This link joins a robot's shoulder to its elbow, 560 mm apart; put the origin on the shoulder axis, z along the link and y along the axis. It bolts to a gearbox output 136 mm across with its face at y = 100 (nine M10 on a 100 mm circle), and at z = 560 to one 112 mm across at y = 80 (nine M8 on 84), each entering it by 4 mm, while stop buffers with 22 mm spigots and M10 screws, on faces at y = 96, z = 114 and y = 76, z = 461, strike with 45 and 16 kN and a cable cover, 94 by 282 mm, seats at y = 146 from z = 130, with M4 screws at x = ±40, z = 149, 271 and 393. From each output an 8 mm locating pin stands 10 mm into the link, at x = 43.3, z = 25 and x = −36.4, z = 539, and an M8 × 1 grease plug goes in on each axis; a 6 mm setting pin for the joint's zero passes through the link at x = 33.3, z = 80.4 and x = −27.9, z = 492.6. Under the cover, M4 screws hold two clips for a 22 mm conduit, at x = −18, z = 148 and 394, and an earth wire at x = 19, z = 271. Peak shoulder torque is 1,900 N m, and 8 kg picked up 1,350 mm from the shoulder and 790 mm past the elbow may sink at most 0.15 mm through this part's bending; 300 a year.

Stiffness settles the material. A closed box 118 mm wide and 47 deep with 9 mm walls and well-rounded corners has I ≈ 3.4 × 10⁶ mm⁴. The load sinks 78.5 × (1,350³ − 790³) / (3EI), which is 0.09 mm in ductile iron and 0.21 in aluminium. Aluminium fails the limit. At 1,900 N m the iron sees only 33 MPa, and the shoulder buffer's blow, 45 kN × 0.114 m = 5,130 N m, gives at most about 90.

A cored sand casting gives the closed box in one piece. The core is held through two windows in the outer wall, and I put them where the cable cover hides them. Two shallow flutes run along the inner face, with the wall kept even behind them.

The ends are round hubs of 85 and 71 mm radius. Each has a 4 mm deep pilot bore for its gearbox and 14 mm of iron under the screw heads, which sit in a recess. Both joint faces look the same way, so one clamping machines them and keeps the axes parallel. Each buffer has a machined spot with a bore that takes its spigot, so the blow doesn't shear the screw. The screw must still keep the buffer from tipping, as the blow lands 10.5 mm off the face and the bore meets it about 5 mm inside. At the shoulder 45 kN × 15.5 mm, over the buffer's 16 mm radius, pulls the screw with 44 kN, so it has to be an M10 of class 12.9, tightened to about 50 kN.

The model, in CadQuery:

```python
"""Lower arm. J2 is the shoulder, J3 the elbow."""

import math
import cadquery as cq

ARM_LENGTH = 560
ZERO_PIN = 6  # diameter of the setting pin that zeroes a joint: it passes through this link into the casting that carries the gearbox
DRAFT = 2  # degrees on cast walls
STOCK = 3  # on cast faces that are machined
PRINT = 35  # length of core prints
LARGE_DOWEL = (8, 20)
LEAD_IN = 0.4  # chamfer of seats and spigots
PITCH = {4: 0.7, 10: 1.5}
CLEARANCE = {8: 9, 10: 11}
J2_SEAT = 58
ARM_PARTING, ARM_WALL = 106, 9
J2_HUB, J3_HUB = 85, 71  # radii
J2_ARM_FACE, J3_ARM_FACE, ARM_PAD_FACE = 96, 76, 146  # y of the machined faces
ARM_ROWS = [  # z, half width, inner y, outer y
    (-J2_HUB, J2_HUB, 98, 134), (5, J2_HUB, 98, 134), (65, 77, 98, 138), (140, 64, 97, 143), (280, 59, 96, 143),
    (400, 58, 95, 143), (460, 61, 82, 132), (515, 68, 79, 121), (555, J3_HUB, 79, 118), (ARM_LENGTH + J3_HUB, J3_HUB, 79, 118)]
FLUTE = (26, 170, 390, 15, 9)  # x, from z, to z, radius, depth
DUCT_FROM = 130
DUCT_TO = 412
DUCT_FLANGE = 94
J3_SEAT = 44


def polar(radius, degrees):
    return radius * math.cos(math.radians(degrees)), radius * math.sin(math.radians(degrees))


def bolt_circle(diameter, count):
    return [polar(diameter / 2, 360 * k / count) for k in range(count)]


def bored(face, profile):
    """Tools from corners (r, z), one at each point of face, whose z points out of the metal."""
    tool = cq.Workplane("XZ").polyline(profile).close().revolve(360, (0, 0, 0), (0, 1, 0)).val()
    return face.eachpoint(lambda place: tool.moved(place), True)


def tapped(face, d, depth):
    r = d / 2
    core, tip = r - PITCH[d] / 2, depth + 2 * PITCH[d]
    return bored(face, [(0, 0), (r, 0), (r, -depth), (core, -depth), (core, -tip), (0, -tip - core * math.tan(math.radians(20)))])


def seat(face, d, depth):
    """An H7 bore with a flat floor and a lead-in."""
    r = d / 2
    return bored(face, [(0, 0), (r + LEAD_IN, 0), (r, -LEAD_IN), (r, -depth), (0, -depth)])


J2_UNIT = dict(circle=174, count=16, output=136, face=42, out_circle=100, out_screw=10)
J3_UNIT = dict(circle=146, count=16, output=112, face=36, out_circle=84, out_screw=8)
OUTPUT_SCREWS, PILOT = 9, 4  # an output enters its link by PILOT
BUFFER_D, BUFFER_CORE, BUFFER_SPIGOT, BUFFER_SCREW = 32, 22, 10, 10
J2_STOP_RADIUS, J3_STOP_RADIUS = 114, 99  # of the buffers' paths
CONDUIT = 22
CLIP_TAB = 7
HUB_GRIP = 14
J2_OUTPUT = cq.Plane(origin=(0, J2_SEAT, 0), xDir=(0, 0, 1), normal=(0, 1, 0))
J3_OUTPUT = cq.Plane(origin=(0, J3_SEAT, ARM_LENGTH), xDir=(0, 0, -1), normal=(0, 1, 0))


def hub_seats(unit, place, thickness):
    """Pilot, screw holes, the recess for their heads, dowel hole, grease outlet and the hole for the setting pin."""
    face, out_circle = unit["face"], unit["out_circle"]
    pilot = cq.Workplane("XZ", origin=place.toWorldCoords((0, 0, face - PILOT)))
    inner = cq.Workplane(place).workplane(offset=face - PILOT)
    output = cq.Workplane(place).workplane(offset=face)
    floor = cq.Workplane(place).workplane(offset=face + HUB_GRIP)
    return [
        seat(pilot, unit["output"], PILOT),
        output.pushPoints(bolt_circle(out_circle, OUTPUT_SCREWS)).circle(CLEARANCE[unit["out_screw"]] / 2).extrude(HUB_GRIP),
        floor.circle(out_circle / 2 + 11).extrude(28),
        output.pushPoints([polar(out_circle / 2, 60)]).circle(LARGE_DOWEL[0] / 2).extrude(LARGE_DOWEL[1] / 2 + 0.3),
        output.circle(8 / 2).extrude(HUB_GRIP),
        inner.pushPoints([polar(unit["circle"] / 2, 360 / unit["count"])]).circle(ZERO_PIN / 2).extrude(thickness),
    ]


ARM_BUFFERS = [(J2_ARM_FACE, J2_STOP_RADIUS), (J3_ARM_FACE, ARM_LENGTH - J3_STOP_RADIUS)]  # y, z
ARM_BUFFER_SPOT = BUFFER_D + 10
DUCT = cq.Plane(origin=(0, ARM_PAD_FACE, (DUCT_FROM + DUCT_TO) / 2), xDir=(1, 0, 0), normal=(0, 1, 0))
DUCT_SPOTS = [(x, y) for x in (-40, 40) for y in (-122, 0, 122)]


def boss(radius, height, y, z):
    """A drafted round boss whose top, of that radius, lies at y and looks along -Y."""
    base = radius + height * math.tan(math.radians(DRAFT))
    return cq.Solid.makeCone(base, radius, height, cq.Vector(0, y + height, z), cq.Vector(0, -1, 0))


def loft_section(z, w, y0, y1, slope):
    """The outline across the arm at z. Both halves lean in from the parting by slope, the draft."""
    edges = []
    for high, power in ((y1 - ARM_PARTING, 4), (y0 - ARM_PARTING, 5)):
        lean = min(slope * abs(high), 0.6 * w)
        fine = []
        for k in range(401):
            t = k * math.pi / 400
            rise = abs(math.sin(t)) ** (2 / power) if 0 < k < 400 else 0
            across = math.copysign(abs(math.cos(t)) ** (2 / power), math.cos(t))
            fine.append(cq.Vector((w - lean * rise) * across, ARM_PARTING + high * rise, z))
        run = [0]
        for a, b in zip(fine, fine[1:]):
            run.append(run[-1] + (b - a).Length)
        points = [fine[0]]
        for k in range(1, 12):
            s = run[-1] * k / 12
            i = max(j for j, length in enumerate(run) if length <= s)
            points.append(fine[i] + (fine[i + 1] - fine[i]) * ((s - run[i]) / (run[i + 1] - run[i])))
        points.append(fine[-1])
        ways = [cq.Vector(-lean, way * high, 0).normalized() * (run[-1] / 12) for way in (1, -1)]
        edges.append(cq.Edge.makeSpline(points, tangents=ways, parameters=list(range(13)), scale=False))
    return cq.Wire.assembleEdges(edges)


def rounded(row, depth, how):
    """Rows that close an end over depth: a barrel about "z" (which narrows at its tip, for draft), or "flat" with an edge of that radius."""
    z, w, y0, y1 = row
    out = []
    for f in (0.12, 0.2, 0.3, 0.4, 0.5, 0.6, 0.7, 0.8, 0.87, 0.93, 0.97, 0.99, 1):
        fx, fy = {"z": (f, 1 - (1 - f) ** 4 * 1.3), "flat": (1, 1)}[how]
        edge = abs(depth) * (1 - f) * (how == "flat")
        out.append((z + depth * (1 - math.sqrt(1 - f * f)), w * fx - edge,
                    ARM_PARTING + (y0 - ARM_PARTING) * fy + edge, ARM_PARTING + (y1 - ARM_PARTING) * fy - edge))
    return out


def even(rows):
    """Rows at even steps, on curves that pass through the given ones and never overshoot them: a loft through uneven sections bulges."""
    steps = [math.hypot(b[0] - a[0], max(abs(v - u) for u, v in zip(a[1:], b[1:]))) for a, b in zip(rows, rows[1:])]
    rates = [[(v - u) / h for u, v in zip(a, b)] for a, b, h in zip(rows, rows[1:], steps)]
    slopes = [rates[0], *([2 * p * q / (p + q) if p * q > 0 else 0 for p, q in zip(a, b)] for a, b in zip(rates, rates[1:])), rates[-1]]
    out, count = [], min(max(round(sum(steps) / 15), 20), 40)
    for i in range(count):
        s, k = i * sum(steps) / (count - 1), 0
        while k < len(steps) - 1 and s > steps[k]:
            s, k = s - steps[k], k + 1
        t, h = s / steps[k], steps[k]
        out.append([(1 + 2 * t) * (1 - t) ** 2 * a + t * (1 - t) ** 2 * h * p + t * t * (3 - 2 * t) * b + t * t * (t - 1) * h * q
                    for a, b, p, q in zip(rows[k], rows[k + 1], slopes[k], slopes[k + 1])])
    return out


def arm_body(rows, start, end, how, wall=0):
    """A smooth solid along Z through rows, its ends closed over the depths start and end. With wall: the room inside."""
    inside = []
    for k, (z, w, y0, y1) in enumerate(rows):
        a, b = rows[max(k - 1, 0)], rows[min(k + 1, len(rows) - 1)]
        dw, d0, d1 = [wall * math.hypot(1, (b[i] - a[i]) / (b[0] - a[0])) for i in (1, 2, 3)]
        inside.append((z, w - dw, y0 + d0, y1 - d1))
    first = (inside[0][0] + wall, *inside[0][1:])
    last = (inside[-1][0] - wall, *inside[-1][1:])
    rows = even(rounded(first, start - wall, how) + inside[1:-1] + rounded(last, wall - end, how)[::-1])
    sections = []
    for k, row in enumerate(rows):
        a, b = rows[max(k - 1, 0)], rows[min(k + 1, len(rows) - 1)]
        steep = min(math.hypot(1, abs(b[1] - a[1]) / (b[0] - a[0])), 4)
        sections.append(loft_section(*row, math.tan(math.radians(1.5)) * steep))
    return cq.Workplane(obj=cq.Solid.makeLoft(sections))


def flutes(wall=0):
    """The two flutes in the arm's inner face, or the metal behind them."""
    x, z0, z1, radius, depth = FLUTE
    corners = [(0, z0 - 20 - wall), (radius + wall, z0), (radius + wall, z1), (0, z1 + 20 + wall), (0, z0 - 20 - wall)]
    profile = cq.Sketch().polygon(corners).vertices(">X").fillet(14)
    return [
        cq.Workplane(cq.Plane(origin=(side * x, J2_ARM_FACE + depth - radius, 0), xDir=(0, -1, 0), normal=(-1, 0, 0)))
        .placeSketch(profile)
        .revolve(360, (0, 0, 0), (0, 1, 0))
        for side in (-1, 1)
    ]


pad = (
    cq.Workplane(DUCT)
    .workplane(offset=-22)
    .placeSketch(cq.Sketch().rect(DUCT_FLANGE + 2, DUCT_TO - DUCT_FROM + 4).vertices().fillet(12))
    .extrude(22 + STOCK, taper=DRAFT)
)
part = (
    arm_body(ARM_ROWS, J2_HUB, J3_HUB, "z")
    .union(boss(J2_HUB - 8, 11, J2_ARM_FACE - STOCK, 0))
    .union(boss(J3_HUB - 7, 29, J3_ARM_FACE - STOCK, ARM_LENGTH))
    .union(pad)
)
for flute in flutes():
    part = part.cut(flute)
for y, z in ARM_BUFFERS:
    part = part.union(boss(BUFFER_D / 2 + 2, 20, y - STOCK, z))

# the shaft is a closed box; the prints pass through two windows under the cable cover
core = arm_body(ARM_ROWS[3:7], ARM_WALL + 5, ARM_WALL + 5, "flat", ARM_WALL)
for flute in flutes(ARM_WALL):
    core = core.cut(flute)
for z in (212, 330):
    core = core.union(cq.Workplane("ZX", origin=(0, 120, z)).slot2D(72, 40).extrude(ARM_PAD_FACE - 120 + PRINT, taper=DRAFT))
part = part.cut(core)
for unit, y, z in ((J2_UNIT, J2_SEAT, 0), (J3_UNIT, J3_SEAT, ARM_LENGTH)):
    part = part.cut(boss(unit["out_circle"] / 2 + 11 - STOCK - 1, 45, y + unit["face"] + HUB_GRIP + STOCK, z))

# machined faces
for y, z, radius in ((J2_ARM_FACE, 0, J2_HUB), (J3_ARM_FACE, ARM_LENGTH, J3_HUB)):
    part = part.cut(cq.Workplane("XZ", origin=(0, y, z)).circle(radius).extrude(2 * STOCK), clean=False)
for y, z in ARM_BUFFERS:
    face = cq.Workplane("XZ", origin=(0, y, z))
    depth = BUFFER_SPIGOT + 0.5
    part = part.cut(face.circle(ARM_BUFFER_SPOT / 2).extrude(2 * STOCK), clean=False)
    part = part.cut(seat(face, BUFFER_CORE, depth))
    part = part.cut(tapped(face.workplane(offset=-depth), BUFFER_SCREW, 17))
part = part.cut(cq.Workplane(DUCT).rect(120, 320).extrude(2 * STOCK), clean=False)

# holes
clip_y = (DUCT_TO - DUCT_FROM) / 2 - 18
clip_x = -(CONDUIT / 2 + CLIP_TAB)
drain = cq.Workplane("ZX", origin=(22, ARM_PAD_FACE, ARM_ROWS[3][0] + ARM_WALL + 4)).circle(6 / 2).extrude(-20)
for tool in [
    *hub_seats(J2_UNIT, J2_OUTPUT, 44),
    *hub_seats(J3_UNIT, J3_OUTPUT, 52),
    tapped(cq.Workplane(DUCT).pushPoints(DUCT_SPOTS), 4, 7.5),
    tapped(cq.Workplane(DUCT).pushPoints([(clip_x, -clip_y), (clip_x, clip_y)]), 4, 8),
    tapped(cq.Workplane(DUCT).pushPoints([(19, 0)]), 4, 7.5),
    drain,
]:
    part = part.cut(tool)

result = part
```
